The lifting cylinder of a robot's arm stands on a steel base plate in the turret. A pair of these parts holds its lower pin. Take the pin's axis as datum.

- Pin: 25 mm diameter, lying across the robot.
- Base plate: its top is 30.95 mm below the axis.
- Cylinder eye: 32 mm wide; the pair stands 33 mm apart.
- Cylinder body: 60 mm across, starting 36 mm from the axis. It leans up to 15.1° forward as the arm moves.
- Load on the pair at relief pressure: 31.4 kN pushing down, 21.6 kN pulling up.
- The holes must line up once the pair is in place.
- Indoors and outdoors, with rain draining past the foot.

The yearly need is 24.

Each plate takes half the load: 15.7 kN down and 10.8 kN up. I laser cut it from 9.53 mm S355, which welds straight to the steel base. Bare, it would rust in the rain, so it is painted together with the base after welding and reaming, with the holes masked. Pressure in the hole is 15.7 kN / (25 × 9.53) = 66 MPa.

The foot is 56 mm wide because the cylinder leans. At 15.1° each plate gets 4.1 kN sideways, 31 mm up, which bends the foot section to about 25 MPa. Above, the plate narrows toward 48 mm at its top. Beside the reamed hole 26 mm of width is left in all, so the upward pull gives about 43 MPa.

The top ends 24 mm above the axis, with 22 mm corner radii, and stays clear of the cylinder's body as it leans. Welding pulls the plates slightly, so the pair is reamed in line afterwards. A hole cut at its finished 25 mm would leave the reamer nothing to cut, so the laser cuts it at 24 mm. The welded pair is then bored in line and reamed to 25 mm, before the turret's sides go on and shut the tools out.

CAD program (FreeCAD, mm):

```python
"""Turret lug."""

import FreeCAD as App
import Part
from FreeCAD import Vector

T10 = 9.53
T13 = 12.7
T19 = 19.05
DECK_Z = 460
DECK_UNDER = DECK_Z - T13
BASE_Z = DECK_UNDER + T19
BASE_TOP = BASE_Z + T13
TURRET_ANCHOR = (10, 510)
SHOULDER_RAM_PIN = 25
REAMING = 1  # on diameter: left in the laser-cut hole, for boring and reaming the welded pair in line


def make_turret_lug():
    foot = BASE_TOP - TURRET_ANCHOR[1]
    corners = [(-28, foot), (28, foot), (24, 24), (-24, 24)]
    outline = Part.makePolygon([Vector(x, y, 0) for x, y in corners + corners[:1]])
    part = Part.Face(outline).extrude(Vector(0, 0, T10))

    # the two upright edges at the top of the lug
    upright = [e for e in part.Edges
               if abs(e.CenterOfMass.z - T10 / 2) < 0.01 and e.CenterOfMass.y > 23]
    part = part.makeFillet(22, upright)

    hole = Part.makeCylinder((SHOULDER_RAM_PIN - REAMING) / 2, T10 + 2, Vector(0, 0, -1))
    return part.cut(hole)


result = make_turret_lug()
Part.show(result)
```
